The sheet-metal deck of a benchtop spin coater needs a cross-member at the back, under the top plate, to carry plate and lid hinges. Measure x and y (backward) from the spindle axis, z from the plate's underside.
- Deck: 1.2 mm DC01, inner faces at x ±188.8 and y 159.8, corner radius 6.8.
- M4 screws from above: plate (±160, 137); hinges (±66, 137.5) and (±98, 137.5).
- Deck screws lie below at (±176, 139) and (±82, 147). They go in from above, with 9 mm washers.
- The lock's M4 release screw runs along y at x 155, z −17. Its plug in the deck's back is 15.2 mm across inside.
- The bowl's wall reaches y 124.8.

Pushing the open lid past its stop, 25 N at 0.3 m, pulls the four hinge screws up with about 370 N. Solvent may splash. 150 a year.

The rail has to span 378 mm between thin walls and take 370 / 4 = 93 N at each hinge screw.

I fold it from 2 mm DC01, which welds to the deck and is powder-coated with it. Six 5.4 mm holes take M4 clinch nuts, pressed in from below, so the screws pull them into the sheet.

The front edge is folded down 30 mm. That lip alone has 2 × 30³ / 12 = 4,500 mm⁴; the flat web, 33 mm wide, would have 22. Its face at y 127 clears the bowl by 2.2 mm. The rear leg, 14 mm deep, is spot-welded to the deck's back. It ends at x ±182, where the deck's corners begin, and the web's corners are cut off by 4 mm.

Four 9.5 mm holes let the deck screws and their washers through. A 14 mm hole in the lip leaves 5 mm round the release screw, and a notch in the rear leg clears its plug.

The part in build123d (millimetres):

```python
"""Rear rail. Takes the hinges; its short leg ends before the deck's round corners, and is spot-welded to the deck's back"""

from build123d import *

def both_sides(points):
    """Places on the right, then their mirror images."""
    return [(side * x, y) for side in (1, -1) for x, y in points]


CLINCH_HOLE = {3: 4.2, 4: 5.4}
WIDTH, BACK_Y = 380, 161
CORNER_R = 8
SHEET, BEND_R = 1.2, 1.2
SIDE_X = WIDTH / 2
WALL_X = WIDTH / 2 - SHEET
TOP_Z = 319
TOP_T = 4
RAIL_Y = 127
RAIL_T = 2
RAIL_LIP = 30
RAIL_LAP = 14
RAIL_SCREW_Y, KEY_HOLE = 139, 9.5  # a key reaches the deck screws through the rails
DECK_SCREW_X, BACK_DECK_SCREW = 176, (82, 147)
TOP_SCREW = (160, 137)  # under the lid's corners
HINGE_X = 72
HINGE_Y = 149.5
BLOCK_HOLES = [(-6, -12), (26, -12)]
HINGE_SCREWS = both_sides([(HINGE_X + x, HINGE_Y + y) for x, y in BLOCK_HOLES])
LOCK_AT = (155, 0)
LOCK_Z = 298
RELEASE_HOLE = 14
PLUG_D = 17
UP = (Align.CENTER, Align.CENTER, Align.MIN)
DOWN = (Align.CENTER, Align.CENTER, Align.MAX)


def upright(y):
    """A plane across the machine at y, on which places are (x, z). It looks to the front."""
    return Plane.XZ.offset(-y)


def outline(points, plane=Plane.XZ):
    """A closed sketch; a corner (u, v, r) is rounded by r, or chamfered if r is negative."""
    with BuildSketch(plane) as sketch:
        with BuildLine():
            Polyline(*[p[:2] for p in points], close=True)
        make_face()
        for u, v, r in (p for p in points if len(p) == 3):
            corner = sketch.vertices().sort_by_distance((u, v, 0))[0]
            if r > 0:
                fillet(corner, r)
            else:
                chamfer(corner, -r)
    return sketch.sketch


def sheet_section(points, thickness, plane=Plane.XZ):
    """The section of a sheet that lies on the left of a line; a corner (u, v, r) is bent with that inside radius."""
    spots = [Vector(*p[:2]) for p in points]
    ways = [(b - a).normalized() for a, b in zip(spots, spots[1:])]
    near, far = [], []
    for p, spot, before, after in zip(points, spots, ways[:1] + ways, ways + ways[-1:]):
        across = spot + Vector(0, 0, 1).cross(before + after) * (thickness / (1 + before.dot(after)))
        left = before.cross(after).Z > 0
        near.append((spot.X, spot.Y, *[r + thickness * left for r in p[2:]]))
        far.append((across.X, across.Y, *[r + thickness * (not left) for r in p[2:]]))
    return outline(near + far[::-1], plane)


def holes(plane, points, diameter, depth):
    """Holes from a plane: along its normal, or against it if the depth is negative."""
    with Locations(plane), Locations(*points):
        Cylinder(diameter / 2, abs(depth), align=UP if depth > 0 else DOWN, mode=Mode.SUBTRACT)


def rail_holes(nuts=(), keys=()):
    holes(Plane.XY, [*both_sides([TOP_SCREW]), *nuts], CLINCH_HOLE[4], -RAIL_T)
    holes(Plane.XY, both_sides([(DECK_SCREW_X, RAIL_SCREW_Y), *keys]), KEY_HOLE, -RAIL_T)


back, half = BACK_Y - SHEET, SIDE_X - CORNER_R
with BuildPart() as part:
    extrude(sheet_section([(back - BEND_R - RAIL_T, 0), (RAIL_Y, 0, BEND_R), (RAIL_Y, -RAIL_LIP)], RAIL_T, Plane.YZ), WALL_X, both=True)
    chamfer(part.edges().filter_by(Axis.Z).group_by(Axis.Y)[-1], CORNER_R / 2)
    extrude(sheet_section([(back, -RAIL_LAP), (back, 0, BEND_R), (RAIL_SCREW_Y, 0)], RAIL_T, Plane.YZ), half, both=True)
    rail_holes(HINGE_SCREWS, [BACK_DECK_SCREW])
    holes(upright(RAIL_Y), [(LOCK_AT[0], LOCK_Z - TOP_Z + TOP_T)], RELEASE_HOLE, -RAIL_T)
    holes(upright(back), [(LOCK_AT[0], LOCK_Z - TOP_Z + TOP_T)], PLUG_D + 1, RAIL_T)

result = part.part
```
